At the top of a 30 m mast the ladder ends under a hatch in the work platform. The climber needs something to hold from the last rungs until he stands on the deck.

- It stands in front of the climber and carries on the line of the ladder's two stiles, whose middles are 510 mm apart.
- It fixes to the front face of a level box beam, 80 mm deep.
- The floor plate is 5 mm thick and lies on the beam's top. It has two round openings of 34.1 mm, 510 mm apart, with their centres 16.85 mm in front of the beam's face.
- Its top is level with the guard rail, 1,100 mm above the floor's upper face.
- Loads: 500 N pulled level at the top, or 1,500 N straight down on it.
- Gloved hands slide along it, in rain and frost.
- 60 a year.

Hands must be able to slide from one leg over the top to the other, so the hoop is one bent tube with no joint above the floor. The tube is 33.7 x 2.6 mm in S355: it fills the floor's openings with 0.4 mm of play, lies against the beam's face and is easy to grip.

Pulled level over one leg, 500 N x 1,083 mm over 1,835 mm³ gives at most 295 MPa, hence S355. Pressed down in the middle, the top bar sees at most 1,500 x 510 / 4 over the same modulus, or 104 MPa.

The bends have a radius of 100 mm, about three diameters, so that the tube keeps its round shape.

The legs pass through the floor and run down 70 mm of the beam's side, which gives length for a weld. They stop 10 mm above its lower edge. Their ends stay open, so zinc and air can run through in the galvanising bath.

The model, in CadQuery:

```python
"""Grab hoop. x points up; the origin lies midway between the legs' lower ends, 10 mm above the beam's lower edge. HAND_Z is measured from that edge, 85 mm below the floor's upper face."""

import cadquery as cq

HAND_Z = 1185
GRAB_D, GRAB_T, GRAB_W, GRAB_R, GRAB_FOOT = 33.7, 2.6, 510, 100, 10  # carries the line of the stiles up to the handrail's height


def grab_line():
    """Up one leg along x, and down the other."""
    top = HAND_Z - GRAB_D / 2 - GRAB_FOOT
    return (
        cq.Workplane("XY")
        .moveTo(0, -GRAB_W / 2)
        .lineTo(top - GRAB_R, -GRAB_W / 2)
        .tangentArcPoint((top, -GRAB_W / 2 + GRAB_R), relative=False)
        .lineTo(top, GRAB_W / 2 - GRAB_R)
        .tangentArcPoint((top - GRAB_R, GRAB_W / 2), relative=False)
        .lineTo(0, GRAB_W / 2)
    )


grab = (
    cq.Workplane("YZ", origin=(0, -GRAB_W / 2, 0))
    .circle(GRAB_D / 2)
    .circle(GRAB_D / 2 - GRAB_T)
    .sweep(grab_line())
)

result = grab
```
